Behind the roller of a robot vacuum, a rubber lip wipes the floor and stops dust from escaping. I need the piece that holds this lip to the roller's guard, evenly along its whole length, and lets it be replaced when worn.

Datum: body centre on the floor, y to the tail, z up, mm.
- Guard above: flat seat at z 8.6, x ±76, y 9.5 to 22. Four bosses with 2.05 mm holes for 2.6 mm screws, at x ±19.7 and ±59.1, y 18.2.
- Lip: its flange is 1 mm thick and lies on that seat, with 4.6 mm holes at the bosses. Its blade hangs down ahead of y 11.05.

Door strips 3 mm high must pass below all hard parts. The floor drags the lip back and forth. 50,000 a year.

Screws that squeeze rubber directly would work loose and pucker the lip. This strip spreads their pull and limits it.

It is an ABS bar, 151.4 mm long and 2.9 mm thick, between y 11.1 and 22. Its front edge stands close behind the blade and backs its upper part when the floor drags it rearward. The lower rear edge is rounded to 2 mm.

Round each screw a collar of 4.6 mm passes through the lip's hole and stands 1 mm high, as thick as the flange. The screws therefore draw the collars onto the guard, and the rubber is held but not crushed.

The head pockets are 5.3 mm across and 1.6 mm deep, which leaves 2.3 mm of plastic under each head, collar included. A 2.2 mm head then stands about 0.6 mm below the strip, 4.1 mm above the floor. That is the price of the thicker seat, and it still clears a 3 mm door strip.

The model, in CadQuery:

```python
"""Lip strip."""

import cadquery as cq

SEAM = 0.3
CLEAR = 2.9
GUARD_Y1 = 22
MOUTH_X = 76
MOUTH_Y1 = 9.5
LIP_PITCH = 39.4
LIP_Y = 18.2
LIP_SEAT = 8.6
LIP_T = 1
STRIP_T = 3
COLLAR_D = 4.6
LIP_SCREWS = [((k - 1.5) * LIP_PITCH, LIP_Y) for k in range(4)]


def discs(d, start, end):
    """Round prisms at the lip screws, from start to end in z."""
    return cq.Workplane("XY", origin=(0, 0, start)).pushPoints(LIP_SCREWS).circle(d / 2).extrude(end - start)


top = LIP_SEAT - LIP_T
strip = (
    cq.Workplane("XY", origin=(0, MOUTH_Y1 + 1.6, top - STRIP_T + 0.1))
    .box(2 * (MOUTH_X - SEAM), GUARD_Y1 - MOUTH_Y1 - 1.6, STRIP_T - 0.1, centered=(True, False, False))
    .edges("|X").edges(">Y").edges("<Z")
    .fillet(2)
    .union(discs(COLLAR_D, top, LIP_SEAT))  # the screws draw these, not the rubber, onto the guard
    .cut(discs(5.3, 0, top - 1.3))
    .cut(discs(CLEAR, 0, LIP_SEAT))
)

result = strip
```
